- Travelling beam of a horizontal axis. It slides through a saddle fixed on a lift and carries a tilting arm; 60 a year.
- Datum: ball screw's axis, saddle's middle at x = 0; mm.
- Travel: −25 to +125 in x. The saddle is 76 long and meets a 6 mm buffer at each end.
- Two 12 mm rails, 226 long, centred on x −50 at z ±19, seated on y −36; M3 every 25.
- End plates: M4 at z ±27, 4 mm pins at z ±10, y −42. The left one passes on the screw's thrust at y 0: 700 N rated, 1,500 N peak.
- Arm on the front face: M5 at x −5.5, 43.5; z ±24. It hangs up to 100 N, at most 364 from the saddle's middle.
- Sensor M8x1 at x −44, z 0.
- Cover: M3 in the edges at y −41; x −125, −45 below and −125, −45, 20 above.

Length follows from the travel: 76 + 150 + 2 × 6 = 238 mm. A flat bar 68 mm high and 12 mm thick stands on edge, so the hanging arm bends it the stiff way: 100 × 364 / 9,250 mm³ = 4 MPa.

The screw's thrust acts 42 mm off the bar's middle and bends it the thin way: 1,500 × 42 / 1,392 mm³ = 45 MPa across the arm's screw holes. 6061-T6 carries both.

A 1.5 mm raised strip between the rails gives the upper one a straight shoulder. It stops 0.5 mm short of the lower rail, which is set parallel to the first.

The end screws are the tight spot. At peak thrust the end plate pries on the bar's edge, and each M4 takes 1,500 × 48 / (2 × 6) = 6 kN, which needs grade 12.9.

Both faces are milled. The threads in ends and edges are drilled in a jig.

CAD program (CadQuery, mm):

```python
"""Traverse beam."""

import math
import cadquery as cq

PITCH = {2.5: 0.45, 3: 0.5, 4: 0.7, 5: 0.8, 6: 1, 8: 1.25, 10: 1.5, 16: 2}  # ISO 261 coarse
CORE = {2.5: 2.05, 3: 2.5, 4: 3.3, 5: 4.2, 6: 5, 8: 6.8, 10: 8.5, 16: 14}
DOWEL_D = 4
DOWEL_L = 16
DRILL_POINT = 140
TIGHT = 0.02  # comes off a hole that holds a pin or bearing by its fit alone
RAIL_12 = (12, 8, 25, 13, 27, 35, 15, 20)
RAIL_SHOULDER = 1.5
LIFT_AT = (-232, 38)
BUFFER_L = 6
TRAVERSE_RANGE = (-25, 125)
SADDLE_L = 76
BEAM_X = (-SADDLE_L / 2 - TRAVERSE_RANGE[1] - BUFFER_L, SADDLE_L / 2 - TRAVERSE_RANGE[0] + BUFFER_L)
BEAM_Y, BEAM_H = (-48, -36), 68
BEAM_MID, BEAM_SCREW_Z, BEAM_DOWEL_Z = sum(BEAM_Y) / 2, 27, 10
TRAVERSE_RAIL_Z = 19
TRAVERSE_RAIL_L = 226
TRAVERSE_SENSOR_X = -44
TRAVERSE_COVER_SCREW_X = ((-125, -45), (-125, -45, 20))
ROOT_X = -213
ROOT_HOLES = (49, 48)


def blind(places, d, depth, core, more):
    """A tapped or reamed hole, and the drilled hole that runs on under it."""
    point = core / 2 / math.tan(math.radians(DRILL_POINT / 2))
    hole = (
        cq.Workplane("XZ")
        .polyline([(0, 0), (d / 2, 0), (d / 2, -depth), (core / 2, -depth), (core / 2, -depth - more), (0, -depth - more - point)])
        .close()
        .revolve(360, (0, 0), (0, 1))
        .val()
    )
    return places.eachpoint(lambda loc: hole.moved(loc), useLocalCoordinates=True)


def tap(places, m, depth):
    return blind(places, m, depth, CORE[m], math.ceil(2.5 * PITCH[m]))


def dowel_hole(places):
    return blind(places, DOWEL_D - TIGHT, DOWEL_L / 2, DOWEL_D - 0.2, 2)


length = BEAM_X[1] - BEAM_X[0]
between = TRAVERSE_RAIL_Z - RAIL_12[0] / 2
beam = cq.Workplane("XY", origin=(BEAM_X[0], BEAM_Y[0], -BEAM_H / 2)).box(
    length, BEAM_Y[1] - BEAM_Y[0], BEAM_H, centered=False
)
# shoulder for the master rail
beam = beam.union(
    cq.Workplane("XY", origin=(BEAM_X[0], BEAM_Y[1], 0.5 - between)).box(
        length, RAIL_SHOULDER, 2 * between - 0.5, centered=False
    )
)

rail_face = cq.Workplane(cq.Plane((sum(BEAM_X) / 2, BEAM_Y[1], 0), (1, 0, 0), (0, 1, 0)))
rail_count = (TRAVERSE_RAIL_L - 10) // RAIL_12[2] + 1
beam = beam.cut(tap(rail_face.rarray(RAIL_12[2], 2 * TRAVERSE_RAIL_Z, rail_count, 2), 3, 7.5))

for side, x in zip((-1, 1), BEAM_X):
    end = cq.Workplane(cq.Plane((x, BEAM_MID, 0), (0, 1, 0), (side, 0, 0)))
    beam = beam.cut(tap(end.pushPoints([(0, -BEAM_SCREW_Z), (0, BEAM_SCREW_Z)]), 4, 10.5))
    beam = beam.cut(dowel_hole(end.pushPoints([(0, -BEAM_DOWEL_Z), (0, BEAM_DOWEL_Z)])))

for side, row in zip((-1, 1), TRAVERSE_COVER_SCREW_X):
    edge = cq.Workplane(cq.Plane((0, BEAM_MID + 1, side * BEAM_H / 2), (1, 0, 0), (0, 0, side)))
    beam = beam.cut(tap(edge.pushPoints([(x, 0) for x in row]), 3, 6.5))

beam = (
    beam.copyWorkplane(cq.Workplane("XZ", origin=(ROOT_X - LIFT_AT[0], BEAM_Y[0], 0)))
    .rarray(*ROOT_HOLES, 2, 2)
    .hole(5)
)
beam = (
    beam.copyWorkplane(cq.Workplane("XZ", origin=(TRAVERSE_SENSOR_X, BEAM_Y[0], 0)))
    .pushPoints([(0, 0)])
    .hole(8)  # M8 x 1
)

result = beam
```
